Inside a welded steel riser, two long walls need backing so that they stay flat and parallel under a robot's shifting weight. Your part is the cross rib between them.

Take the foot plate's top as the datum. The flange's underside lies 655 mm above it. The walls' inner faces are 174 mm apart. The ribs stand 145 mm to each side of the riser's middle. Foot and flange each have a central window, 600 mm along the walls and 120 mm across; both ribs cross it, so they meet these plates only over the last 27 mm beside each wall. The rear wall, the ribs and the end plates go onto the foot first; the front wall then closes the box, and the flange goes on last. After that nobody can weld properly along the inside of the front wall.

The rib carries little load of its own: the walls take the bending, at around 14 MPa. Mass on the press counts, so leave out metal that does nothing. Yearly need: 80.

To back both walls over their full height, the rib fills the space between them: 174 × 655 mm. It is 8 mm S235, laser cut, so the window costs only a longer cut.

The middle of the plate does little to hold the walls apart. A window of 90 × 420 mm with 30 mm corners removes 2.3 kg from each rib. It leaves 42 mm beside each wall and about 117 mm at top and bottom, so the rib remains a closed frame.

The order of welding decides the joints. The rib is welded to the foot, on the 27 mm beside each wall, and to the rear wall while the box is open. The front wall then only bears against it. The outer corners stay square to meet the neighbouring plates, and there are no screw holes or folds.

CAD program (CadQuery, mm):

```python
"""Riser rib, drawn lying flat: x runs from wall to wall, y up the riser, z through the plate.

The origin is the middle of one face; the foot plate's top lies at y = -327.5.
"""

import cadquery as cq

ADAPTER = (1060, 480, 40)
RISER_FOOT = (940, 330, 20)
RISER_W = 190
RISER_WALL = 8
RISER_FLANGE = (880, 300, 30)
RISER_PAD = (860, 60, 5)  # under each row of bolts, milled on the welded riser
RISER_WINDOW = (600, 120, 30)  # through adapter, foot and flange: length, width, corner
RIB_WINDOW = (90, 420)
BEAM_Z = 750
RISER_Z = ADAPTER[2] + RISER_FOOT[2]
RISER_H = BEAM_Z - RISER_Z - RISER_FLANGE[2] - RISER_PAD[2]

size = (RISER_W - 2 * RISER_WALL, RISER_H, RISER_WALL)

window = (
    cq.Workplane("XY")
    .box(*RIB_WINDOW, size[2], centered=(True, True, False))
    .edges("|Z")
    .fillet(RISER_WINDOW[2])
)

plate = cq.Workplane("XY").box(*size, centered=(True, True, False)).cut(window)

result = plate
```
